Design the large gear that takes a motor's torque into the hollow reducer under a robot's turning column.

Heights are from the end face of the reducer's input.
- Input: 129.88 mm outside, with eight M6 threads, 12 mm deep, on a 115 mm circle.
- Pinion: module 3, 22 teeth, 20° spur, 183 mm from the axis, teeth from -6 to +22 mm.
- A fixed cable tube, 95 mm across, passes up the middle.
- The room is 316 mm across; its roof is at +30 mm and the reducer's face at -30.
- Torque on this gear: 328 N m at peak, in both directions.
- Speed: 655 rpm, in grease.
- Quantity: 200 a year.

The centre distance sets the teeth: 2 x 183 / 3 - 22 = 100. The tips are then 306 mm across, 5 mm clear of the room's wall.

The peak tooth force is 328 / 0.15 = 2,190 N. Divided by face and module, 24 x 3 mm, that is only 30 N/mm², so wear decides, not strength. The gear is hobbed from 16MnCr5 and case-hardened. The pinion's 28 mm face overlaps it by 2 mm at each side.

A recess 130 mm across and 4 deep centres the gear on the input to within 0.06 mm, and is ground after hardening so that the teeth run true to it. Above it the bore narrows to 98 mm, 1.5 mm clear of the cable tube all round.

Eight M6 x 30 screws clamp the remaining 20 mm. At 15 kN each and a friction of 0.12 they hold 8 x 15 x 0.12 x 57.5 = 830 N m, so no key is needed. Their heads end 4 mm below the roof.

CAD program (CadQuery, mm):

```python
"""Waist gear. z = 0 is its lower face, 4 mm below the end face of the reducer's input."""

import math
import cadquery as cq

CLEARANCE = 6.6  # for M6


def polar(radius, angle):
    return radius * math.cos(math.radians(angle)), radius * math.sin(math.radians(angle))


module, teeth, face = 3, 100, 24
tip = module * (teeth / 2 + 1)
input_d = 130
BACKLASH = 0.12
edge = 0.5  # chamfer on the corners that stand out


def tooth_half(module, teeth, r):
    """Half the angle, in degrees, that a 20 degree involute tooth takes at a radius."""
    pitch = module * teeth / 2

    def involute(radius):
        a = math.acos(min(1, pitch * math.cos(math.radians(20)) / radius))
        return math.tan(a) - a

    return math.degrees((math.pi * module / 2 - BACKLASH) / (2 * pitch) + involute(pitch) - involute(r))


def tooth_gap():
    root = tip - 2.25 * module
    foot = max(root + 0.3, module * teeth / 2 * math.cos(math.radians(20)))
    radii = [root, foot, (foot + tip) / 2, tip + 0.2]
    flank = [polar(r, 180 / teeth - tooth_half(module, teeth, r)) for r in radii]
    other = [(x, -y) for x, y in flank]
    return (
        cq.Workplane("XY")
        .moveTo(*flank[0])
        .lineTo(*flank[1])
        .threePointArc(flank[2], flank[3])
        .lineTo(tip + 1, 0)
        .lineTo(*other[3])
        .threePointArc(other[2], other[1])
        .lineTo(*other[0])
        .close()
        .extrude(face)
    )


# (radius, height) corners of the outside, then of the bore from the top down
blank = [
    (tip - edge, 0),
    (tip, edge),
    (tip, face - edge),
    (tip - edge, face),
    (98 / 2 + edge, face),
    (98 / 2, face - edge),
    (98 / 2, 4 + edge),
    (98 / 2 + edge, 4),
    (input_d / 2, 4),
    (input_d / 2, edge),
    (input_d / 2 + edge, 0),
]

gear = (
    cq.Workplane("XZ")
    .polyline(blank)
    .close()
    .revolve(360, (0, 0), (0, 1))
    .faces(">Z")
    .workplane(origin=(0, 0, face))
    .polarArray(115 / 2, 0, 360, 8)
    .hole(CLEARANCE)
)

gaps = cq.Workplane("XY").polarArray(0, 180 / teeth, 360, teeth).eachpoint(tooth_gap().val())

result = gear.cut(gaps)
```
